- Stops the nozzle panels of an air shower from bulging under the air behind them.
- Panel: 1.2 mm stainless 304. The part of it over the air chamber is 1044 high and is screwed down along columns 900 apart. Each such area gets two of these parts.
- Datum: the middle of that area. Nozzle holes of 136.5 lie in rows at 0 and ±320. Side screws lie at ±170 and ±509. One more screw holds the middle of the width at +509, and one at -509.
- Behind the panel, 8.8 from its sheet, the wall has an opening 840 wide. A filter lies 108 behind the sheet.
- The panel can shift 1.5 sideways on its screws.
- Pressure: 500 Pa outward, all the time that the air blows.
- Clean side of the filter: nothing may rust or shed.
- 960 a year.

Flat panel sheet can't span 900 mm under 500 Pa. One stiffener supports a strip about 335 high, and that much bare sheet has only 48 mm⁴ of stiffness.

A top-hat section does far more with little metal: folded from 0.8 mm stainless 304, 14 high with a 26 mm crown, it has about 2,110 mm⁴. The strip loads it with 0.0005 x 335 = 0.17 N/mm, so the moment is 0.17 x 900² / 8 = 17,000 N·mm. Over 289 mm³ that is 59 MPa, well below the yield of 205.

The two brims give flat ground for spot welds. The whole hat is 54 wide and goes between two nozzle rows, close to the level of a side screw.

Being 14 high, it reaches past the 8.8 gap into the wall's opening. So it is 830 long: 5 mm free at each end, and 3.5 when the panel sits fully to one side.

The part in OpenSCAD (millimetres):

```openscad
// Stiffener. x runs across the panel, y up it and z into the wall.
// The origin is the middle of the part, on the back of the panel's sheet:
// 160 above the brief's datum for one part, 160 below it for the other.

$fn = 96;

LIGHT = 0.8;
OPENING = 840;
STIFFENER = [OPENING - 10, 26, 14];

// Points of an arc about a centre, from one angle to another.
function arc(centre, radius, from, to) =
    let (n = ceil($fn * abs(to - from) / 360))
    [for (k = [0 : n]) let (a = from + (to - from) * k / n)
        centre + radius * [cos(a), sin(a)]];

// A section, drawn in y and z, that runs along x.
module length_of(length) {
    rotate([90, 0, 90])
        linear_extrude(height = length, center = true)
            children();
}

// A top-hat section along x, its brims on z = 0.
// The inside radii of the bends are one thickness.
module hat(length, crown, height, t, brim = 14) {
    inner = crown / 2 - t;
    shoulder = [inner - t, height - 2 * t];
    foot = [inner + 2 * t, 2 * t];
    end = crown / 2 + brim;

    // Under the sheet from the crown to the brim, and back over it.
    half = concat(
        arc(shoulder, t, 90, 0),
        arc(foot, 2 * t, 180, 270),
        [[end, 0], [end, t]],
        arc(foot, t, 270, 180),
        arc(shoulder, 2 * t, 0, 90)
    );

    length_of(length)
        polygon(concat(
            half,
            [for (i = [len(half) - 1 : -1 : 0]) [-half[i][0], half[i][1]]]
        ));
}

hat(STIFFENER[0], STIFFENER[1], STIFFENER[2], LIGHT);
```
